- Fixed axle for a corner wheel of a tracked robot. The wheel is in two halves, one on each side of a frame plate. All sizes are from the middle of that plate.
- Plate: 20 mm thick, with a 15.00 mm hole. The axle may not turn or creep in it.
- On each side sit a support ring, two ball bearings of 15 mm bore and a spacer between them. This stack runs from 10 mm to 40.2 mm and must be clamped endwise through the inner rings.
- The bearings are already in their wheels when they go on, so they must slide on by hand.
- Worst load: 3.4 kN across the axle, 26.8 mm from the middle, on either side.
- Mud and water.
- 80 a year.

Bending settles the material. From the load to the plate's face is 16.8 mm, so the moment is 57 N m, and a 15 mm bar sees 171 MPa. Mild steel at 235 MPa leaves too little for a hard drop, so the axle is 42CrMo4, zinc plated.

It is turned in one piece with two fits. The middle 18 mm is 15.05 mm in diameter and presses into the plate. The rest is 14.99 mm, on which the bearings slide. Both are sizes over the zinc, since a coat of 8 µm adds 0.016 mm and the bearings have only 0.01 mm of play. A 1 mm taper joins the two and leads the press.

The axle is 78 mm long, so each end stops 1.2 mm inside its stack. A washer under an M8 screw has to clamp the rings and never bottom on the axle. An axle of 80 mm would stop only 0.2 mm inside, and that is too little: each bearing may be 0.12 mm narrow, so two can take 0.24 mm, and a thin plate takes more. The inner rings would then be loose. At 78 mm, two narrow bearings still leave 0.96 mm for a thin plate.

The threads are 18 mm deep, and their drilled holes end 7 mm short of the plate's face, where the bending is greatest.

The model, in CadQuery:

```python
"""Road axle."""

import cadquery as cq

PITCH = {3: 0.5, 4: 0.7, 5: 0.8, 6: 1, 8: 1.25, 10: 1.5}  # ISO metric coarse
TIGHT = 0.01
LEAD_IN = 0.5
WHEEL_OUT = 40
AXLE_SHORT = 1  # each end stops so far inside the wheel's face, and the washer clamps even narrow bearings
AXLE_D = 15
FRAME_T = 20


def both_sides(*corners):
    """Corners on the +z side, followed by their mirror images."""
    return [*corners, *[(x, -z) for x, z in reversed(corners)]]


def tap(body, face, m, depth):
    """Blind tapped hole, drilled three pitches deeper than the thread."""
    return body.faces(face).workplane().cboreHole(round(m - PITCH[m], 1), m, depth, depth + 3 * PITCH[m])


def axle(m, *half_profile):
    """Tapped at both ends; the profile runs through (diameter, z) from one end to the middle."""
    end = half_profile[0][1]
    corners = both_sides((0, end), *[(d / 2, z) for d, z in half_profile])
    body = (
        cq.Workplane("XZ")
        .polyline(corners)
        .close()
        .revolve(360, (0, 0), (0, 1))
        .faces("<Z or >Z")
        .edges()
        .chamfer(LEAD_IN)
    )
    body = tap(body, ">Z", m, 18)
    return tap(body, "<Z", m, 18)


result = axle(8, (AXLE_D - TIGHT, WHEEL_OUT - AXLE_SHORT), (AXLE_D - TIGHT, FRAME_T / 2), (AXLE_D + 0.05, FRAME_T / 2 - 1))
```
